- Two of these, facing each other, form the hinge of a drone's folding arm.
- Datum: the hinge's middle, measured outward along its axis.
- Cables run through the middle and need everything up to 4 mm free.
- The arm's bronze bush, 6.03 mm bore, lies from 4 to 7.5 mm. A 0.5 mm washer flange and a disc spring of 6.2 mm bore follow.
- The fork's cheek runs from 8.6 to 13 mm, with a reamed 7 mm hole. Its outside is a 29 mm round with a flat at 13 mm. The hole sits 4 mm off the round's centre, so at the hole's far edge the cheek ends at 12.4 mm. A locking sleeve of 29.05 mm bore slides over its outer face, so nothing may stand proud.
- Worst load: 30 N by hand on the end of the unlocked arm, 328 mm out. Locked, the sleeve carries the bending.
- Rain and dust; 40,000 a year.

The hand's push makes 30 × 0.328 = 9.8 N m, which the two pins share as a couple. Their bushes are centred 11.5 mm apart, so each takes about 860 N. On a 6 mm shank, 2.85 mm out from the cheek, that bends to 115 MPa. Stainless 303 carries it, resists rain and turns freely.

The shank ends at 4 mm and leaves the cable space open. The head is 7.02 mm across for a press fit in the 7 mm hole, so no clip or thread is needed. It starts at 8.6 mm with a short lead-in of 6.8 mm, and stops at 12.4 mm. That is 0.6 mm below the cheek's flat, but level with its round at the hole's far edge, where a sharp rim would have only 0.03 mm to the sleeve. No shoulder sets the pressing depth, and such a pin left 0.1 mm high would scrape the sleeve. The head's outer rim therefore has a 0.5 mm chamfer, which leaves about 0.3 mm.

Shank and head are cut in one chucking, because any offset between them would tilt the arm. The inner end is chamfered to enter spring and bush.

The model, in OpenSCAD:

```openscad
// Hinge pin.

$fn = 96;

PIN_D = 6;
PIN_HEAD_D = 7;
PIN_FOOT = 4;
PIN_TOP = 12.4;
OUTER_CHEEK = 8.6;

// A profile of (radius, z), revolved about z.
module turned(profile) {
    rotate_extrude() polygon(profile);
}

PIN_PROFILE = [
    [PIN_D / 2 - 0.3, PIN_FOOT],
    [PIN_D / 2, PIN_FOOT + 0.4],
    [PIN_D / 2, OUTER_CHEEK],
    [PIN_HEAD_D / 2 - 0.1, OUTER_CHEEK],
    [PIN_HEAD_D / 2 + 0.01, OUTER_CHEEK + 0.2],
    [PIN_HEAD_D / 2 + 0.01, PIN_TOP - 0.5],
    [PIN_HEAD_D / 2 - 0.49, PIN_TOP]  // the rim's chamfer clears the sleeve
];

turned([[0, PIN_FOOT], each PIN_PROFILE, [0, PIN_TOP]]);
```
